- Rear end of a tool clamp's drawbar: it holds the disc springs, takes the release push and shows a sensor where the drawbar is.
- Datum: the springs' rear end with no tool. A tool holds the drawbar 3 mm further forward; release moves it 9 mm.
- Springs: 28 mm discs, the last bearing on its outer edge, 2.3 to 2.7 kN.
- Drawbar: 14.17 mm, shoulder 6 mm behind the datum, then an M12x1 stud 15 mm long. Its 4 mm air bore must continue rearward.
- Shaft: 28.5 mm bore, ending 19 mm behind. The pasted spring space must be closed here.
- Sensor: radial, 24.5 mm behind, 8 mm wide, tip 14.6 mm from the axis, range 0 to 4 mm.
- Pusher: 15.9 mm across, 38 mm behind, stationary while the shaft turns. It travels 10.5 mm and pushes with up to 5.6 kN.
- Speed 26,000 rpm. Make 300 a year.

Balance sets the fit. The nut weighs about 0.14 kg, and with 0.03 mm of play it can sit 0.015 mm off centre. At 26,000 rpm (2,723 rad/s) that is 0.14 × 0.000015 × 2,723² = 16 N; ten times the play would give 156 N. So the outside is ground to 28.47 mm. The steel is 31CrMoV9, turned and nitrided, as springs and pusher work on its faces.

The last disc bears at 28 mm, so the front edge is broken by only 0.2 mm. The springs pull on the M12x1 thread, while the pusher's surplus over the springs passes through the drawbar's shoulder, inside a 14.2 mm counterbore.

Behind the shaft's end the nut tapers from 28.5 to 22 mm over 17 mm. The sensor's gap is then 1.3 mm with no tool, 1.9 clamped and 3.0 released, all within its range. The length of 36.5 mm leaves 1.5 mm to the pusher.

An O-ring closes the spring space, a 4 mm bore passes the air, and two 3 mm holes take a pin spanner.

The part in OpenSCAD (millimetres):

```openscad
// Tail nut.

$fn = 96;

FACE_AT = -117;
DRAWBAR_Z = 44;
DRAWBAR_D = 14.2;
DRAWBAR_L = 298;
AIR_BORE = 4;
STACK_BORE = 28.5;
GUIDE_PLAY = 0.03;  // the close guide keeps the discs in balance
TAIL_AT = 204;
TAIL_L = 36.5;
TARGET_D = 22;
TARGET_L = 17;
eps = 0.01;

function groove(d, floor_d, z, width) =
    [[d, z], [floor_d, z], [floor_d, z + width], [d, z + width]];

// Revolves two rows of corners, each [diameter, z], front to rear.
module turned(outside, inside) {
    corners = concat(outside, [for (i = [len(inside) - 1 : -1 : 0]) inside[i]]);
    rotate_extrude()
        polygon([for (c = corners) [c[0] / 2, c[1]]]);
}

TAIL_STUD_L = 15;
TAIL_SEAT = FACE_AT + DRAWBAR_Z + DRAWBAR_L - TAIL_STUD_L - TAIL_AT;
TAIL_THREAD_Z = 23;
TAIL_SEAL = 10;

// for a pin spanner
module tail_holes(r = 8, count = 2, d = 3, depth = 4) {
    for (k = [0 : count - 1])
        rotate([0, 0, 360 * k / count])
            translate([r, 0, TAIL_L - depth])
                cylinder(d = d, h = depth + eps);
}

d = STACK_BORE - GUIDE_PLAY;
rim_chamfer = 0.2;
bore_chamfer = 0.3;

difference() {
    turned(
        concat(
            [[d - 2 * rim_chamfer, 0], [d, rim_chamfer]],
            groove(d, 26, TAIL_SEAL, 2),
            [[d, TAIL_L - TARGET_L], [TARGET_D, TAIL_L]]
        ),
        [
            [DRAWBAR_D + 2 * bore_chamfer, 0], [DRAWBAR_D, bore_chamfer],
            [DRAWBAR_D, TAIL_SEAT], [12, TAIL_SEAT],
            [12, TAIL_THREAD_Z], [11, TAIL_THREAD_Z],
            [11, TAIL_THREAD_Z + 3], [AIR_BORE, TAIL_THREAD_Z + 4.3],
            [AIR_BORE, TAIL_L]
        ]
    );
    tail_holes();
}
```
